Please design the cover that closes the top of a display figure's round trunk. It should look like the top of an air purifier and shed rain.

Datum is the centre of the trunk's rim, a circle 324 mm across whose plane slopes 13° forward. Three ribs lie 31 mm above that plane, each with a hole for a 2.9 mm thread-forming screw, on a 194 mm circle, one of them at the rear. The lid hangs from these ribs, not from the trunk. A cup for the neck, 140 mm outside, passes through the lid. The cup stands truly upright, so it is tilted 13° to the lid, and its axis crosses the ribs' plane 11.3 mm behind the centre. A ring 229 mm across stands on the lid and needs a flat seat.

It bears only its own weight and wind. Ten a year, painted white, outdoors.

At ten a year a piece 332 mm across suits vacuum forming over a simple tool, so this is a 2.1 mm ABS shell, painted. Its skirt leans 3° to leave the tool, and the wall is formed past the rim and trimmed back.

The skirt ends 4 mm below the trunk's rim and clears it by about 1.7 mm all round. Rain drips off outside, and the lid never rests on the trunk.

From the skirt the lid slopes in to a flat top 31 mm above the rim. Both edges are rounded by 14 mm. The flat that remains is about 235 mm across, enough for the 229 mm ring.

The opening is a plain 152 mm circle, routed 11.3 mm behind the centre. The tilted cup cuts the lid as an oval 140 by 144 mm, so it clears by at least 3.5 mm. Three 3.4 mm holes take screws from inside, out of sight.

The part in FreeCAD (millimetres):

```python
"""Chest lid."""

import math
import FreeCAD as App
import Part
from FreeCAD import Vector

TAPPER_CLEAR = 3.4
TRIM = 12
CHEST_RIM_Y, CHEST_RIM_Z, CHEST_SLOPE = -4, 805, 13  # the chest's top slopes forward
LID_R, LID_LAP, LID_SHOULDER, LID_EDGE, LID_TOP_R, LID_H, LID_WALL = 166, 4, 10, 14, 120, 31, 2.1
LID_OPENING = 152
LID_PCD = 194
WELL_RIBS = 3
WELL_Z = 820
CHEST_TOP = App.Placement(Vector(0, CHEST_RIM_Y, CHEST_RIM_Z), App.Rotation(Vector(1, 0, 0), CHEST_SLOPE))
COLLAR_AT = CHEST_TOP * App.Placement(Vector(0, 0, LID_H), App.Rotation())
WELL_AT = COLLAR_AT.inverse() * App.Placement(Vector(0, 0, WELL_Z), App.Rotation())
LID_OPENING_Y = WELL_AT.Base.y - WELL_AT.Base.z * math.tan(math.radians(CHEST_SLOPE))


def tan(degrees):
    return math.tan(math.radians(degrees))


def polar(r, degrees):
    return r * math.cos(math.radians(degrees)), r * math.sin(math.radians(degrees))


def circle_of(pcd, count, start=0):
    return [polar(pcd / 2, start + k * 360 / count) for k in range(count)]


def shell_section(corners, inset=0):
    """Half of a round shell's outer body, or of the room that lies inset inside it."""
    points = [Vector(c[0], 0, c[1]) for c in corners]
    points.append(Vector(0, 0, corners[-1][1]))
    normals = []
    for a, b in zip(points, points[1:]):
        along = b - a
        normals.append(Vector(along.z, 0, -along.x).normalize())

    start = points[0] - normals[0] * inset
    foot = Vector(0, 0, start.z)
    edges = [Part.LineSegment(foot, start).toShape()]
    last = start
    for corner, point, n1, n2 in zip(corners[1:], points[1:], normals, normals[1:]):
        radius = corner[2]
        centre = point - (n1 + n2) * (radius / (1 + n1.dot(n2)))
        r = radius - inset
        first = centre + n1 * r
        middle = centre + (n1 + n2).normalize() * r
        end = centre + n2 * r
        edges.append(Part.LineSegment(last, first).toShape())
        edges.append(Part.Arc(first, middle, end).toShape())
        last = end
    top = Vector(0, 0, points[-1].z - inset)
    edges.append(Part.LineSegment(last, top).toShape())
    edges.append(Part.LineSegment(top, foot).toShape())
    return Part.Face(Part.Wire(edges))


def revolve(face):
    return face.revolve(Vector(0, 0, 0), Vector(0, 0, 1), 360)


def holes(d, places):
    """Upright holes, right through the lid's top."""
    return [Part.makeCylinder(d / 2, 2 * LID_H, Vector(x, y, 0)) for x, y in places]


LID = [(LID_R + TRIM * tan(3), -LID_LAP - TRIM), (LID_R - (LID_SHOULDER + LID_LAP) * tan(3), LID_SHOULDER, LID_EDGE), (LID_TOP_R, LID_H, LID_EDGE)]
LID_SCREWS_AT = circle_of(LID_PCD, WELL_RIBS, 90)

part = revolve(shell_section(LID))
part = part.cut(revolve(shell_section(LID, LID_WALL)))
part = part.cut(Part.makeBox(4 * LID_R, 4 * LID_R, 2 * TRIM, Vector(-2 * LID_R, -2 * LID_R, -LID_LAP - 2 * TRIM)))
for hole in holes(LID_OPENING, [(0, LID_OPENING_Y)]) + holes(TAPPER_CLEAR, LID_SCREWS_AT):
    part = part.cut(hole)

result = part
Part.show(result)
```
